A machine stand rests on four feet of 40 x 40 x 4 mm angle, each leaning 14 degrees and cut level, so that its end covers 40 x 41.2 mm. Each needs a sole that closes this end, bears on the concrete and takes an M10 floor anchor inside the angle, with room for a 20 mm washer and a nut below the wall that leans over it. A snagged cable may lift one foot with 1.4 kN. The shed is dry and dusty; 2,000 soles are needed a year.

An open angle would stand on two thin edges and give an anchor nothing to hold. A flat plate of 4 mm S235 solves both. It is laser cut, hole included, then welded to the foot and coated with the stand.

The plate is 42 x 42 mm, just over the foot's 40 x 41.2. The corner opposite the angle's heel has no wall above it, so I cut it off from 30 mm along each side, which removes a sharp point at floor level.

The 11 mm hole is 24 mm from both outer edges, about 19.5 mm from the walls. A 20 mm washer needs 10 of these, which leaves space for the nut under the leaning wall.

Lifting bends the plate. Each of the two walls holds half the load, so 700 N x 19.5 mm = 13.7 N m acts on 42 x 4² / 6 = 112 mm³, or 122 N/mm². That is about half the yield stress.

CAD program (FreeCAD, mm):

```python
"""Sole."""

import FreeCAD as App
import Part
from FreeCAD import Vector

SOLE_W, SOLE_TOE, SOLE_T = 42, 30, 4  # closes the end of each foot
ANCHOR = 24  # from the sole's heel to its M10 floor anchor: a snagged cable would pull a loose machine over
CLEARANCE = {4: 4.5, 5: 5.5, 6: 6.6, 8: 9, 10: 11, 12: 13.5}

outline = Part.makePolygon([
    Vector(0, 0, 0),
    Vector(SOLE_W, 0, 0),
    Vector(SOLE_W, SOLE_TOE, 0),
    Vector(SOLE_TOE, SOLE_W, 0),
    Vector(0, SOLE_W, 0),
    Vector(0, 0, 0),
])
sole = Part.Face(outline).extrude(Vector(0, 0, SOLE_T))
corners = [e for e in sole.Edges if e.BoundBox.ZLength > SOLE_T / 2]
sole = sole.makeFillet(SOLE_T / 4, corners)
sole = sole.cut(Part.makeCylinder(CLEARANCE[10] / 2, SOLE_T + 2, Vector(ANCHOR, ANCHOR, -1)))

result = sole
Part.show(result)
```
